An air scoop in a drone's lid blows down into the electronics bay, and rain comes with it. This part lets the air pass and takes the water out. Datum: axis of a fixed 8 mm cross tube, on the centre line; x forward, y left, z up.

1. Scoop outlet above: x 1.5 to 19.5, y ±19, underside at z 41. The lid lifts off.
2. Air leaves rearward through at least 500 mm².
3. Drain hole through the belly at x 7.5, y 18, about 6.5 mm across, from z -48 to -53.
4. Keep clear of the speed controller (x -22 to 26, y ±13, top at z -11), the autopilot (ahead of x 13, top at z 12) and the rear rim of the bay's opening (behind x -7, z 35 to 45).
5. Carried by the cross tube; fitted and removed from above by hand.
6. 300 a year, as light as possible.

Air turns a corner more easily than drops do, so I let the scoop blow into a box and take the air out at the back. The box is 44 mm wide and 31 mm long, larger than the outlet all round, and stops 0.5 mm under the lid. Its rear wall ends as a weir; above it 42 x 18.5 mm stay open, 780 mm². But the opening's rim stands 2 mm behind the upper 5.5 mm of that, so what counts is the way between weir and rim: 42 x 13.2 mm, 550 mm², for the 500 asked for. A weir 3 mm higher would leave only 42 x 10.2 mm there, 430 mm². This one still stands 5 mm above the floor at its foot. Drops carry on to the floor, which falls from front and rear to a gutter, level across the box, with a pipe near its left end.

The pipe, 6 mm outside and 4 mm inside, passes 2 mm beside the speed controller and ends within the belly hole. The floor stays nearly 3 mm above the autopilot.

Two clips, 5 mm wide, snap over the cross tube. Their mouths are 7 mm for an 8 mm tube, so they hold without screws and pull off by hand. Box, pipe and clips in one piece with walls of 1 to 1.2 mm suit nylon powder printing, and nylon gives enough for the snap.

The part in CadQuery (millimetres):

```python
"""Rain trap. The scoop blows down into it. The air leaves aft over the weir; the drops go on to the floor, and down the pipe through the belly.
The origin is the aircraft's: the cross tube's axis lies at x -450, z -3."""

import cadquery as cq

SIDES = (1, -1)  # left, right
HATCH_FOOT_Z = 38
TRAP_X, TRAP_WIDTH, TRAP_WALL, TRAP_FLOOR_Z, TRAP_FALL, TRAP_WEIR_Z = (-455, -424), 44, 1, 11.5, 2.5, 19  # the rain trap under the scoop's outlet
TRAP_PIPE_AT, TRAP_PIPE, TRAP_PIPE_Z = (-442.5, 18), (6, 4), -54
TRAP_CLIP_Y, TRAP_CLIP, TRAP_BARB = 10, (5, 1.2), 0.5  # on the cross tube: width, wall
REAR_X = -450
REAR_Z = -3  # the cross tube's axis
REAR_SLEEVE = (8, 6.2)


def floor(inset):
    return [
        (rear + inset, TRAP_FLOOR_Z + TRAP_FALL / 2 + inset),
        *((pipe_x + way * TRAP_PIPE[0] / 2, TRAP_FLOOR_Z + inset) for way in (-1, 1)),
        (front - inset, TRAP_FLOOR_Z + TRAP_FALL + inset),
    ]


(rear, front), (pipe_x, _), top, r = TRAP_X, TRAP_PIPE_AT, HATCH_FOOT_Z - 0.5, REAR_SLEEVE[0] / 2

trap = (
    cq.Workplane("XZ")
    .polyline([*floor(0), (front, top), (rear, top)])
    .close()
    .extrude(TRAP_WIDTH / 2, both=True)
)

clip_plane = cq.Workplane("XZ", origin=(REAR_X, 0, REAR_Z))
clip_height = TRAP_FLOOR_Z + TRAP_FALL - REAR_Z
mouth = [
    (r - TRAP_BARB, 0),
    (TRAP_BARB - r, 0),
    (TRAP_BARB - r, -2.4),
    (-r - 1, -r - 2),
    (r + 1, -r - 2),
    (r - TRAP_BARB, -2.4),
]
clip = (
    clip_plane.circle(r + TRAP_CLIP[1]).extrude(TRAP_CLIP[0] / 2, both=True)
    .union(clip_plane.center(0, clip_height / 2).rect(3, clip_height).extrude(TRAP_CLIP[0] / 2, both=True))
    .cut(clip_plane.circle(r).extrude(TRAP_CLIP[0], both=True))
    .cut(clip_plane.polyline(mouth).close().extrude(TRAP_CLIP[0], both=True))
)
for side in SIDES:
    trap = trap.union(clip.translate((0, side * TRAP_CLIP_Y, 0)))

pipe_plane = cq.Workplane("XY", origin=(*TRAP_PIPE_AT, TRAP_PIPE_Z))
trap = trap.union(pipe_plane.circle(TRAP_PIPE[0] / 2).extrude(TRAP_FLOOR_Z + TRAP_WALL / 2 - TRAP_PIPE_Z))

cavity = (
    cq.Workplane("XZ")
    .polyline([
        *floor(TRAP_WALL),
        (front - TRAP_WALL, top),
        (rear, top),
        (rear, TRAP_WEIR_Z),
        (rear + TRAP_WALL, TRAP_WEIR_Z),
    ])
    .close()
    .extrude(TRAP_WIDTH / 2 - TRAP_WALL, both=True)
)
trap = trap.cut(cavity).cut(pipe_plane.circle(TRAP_PIPE[1] / 2).extrude(TRAP_WEIR_Z - TRAP_PIPE_Z))

result = trap
```
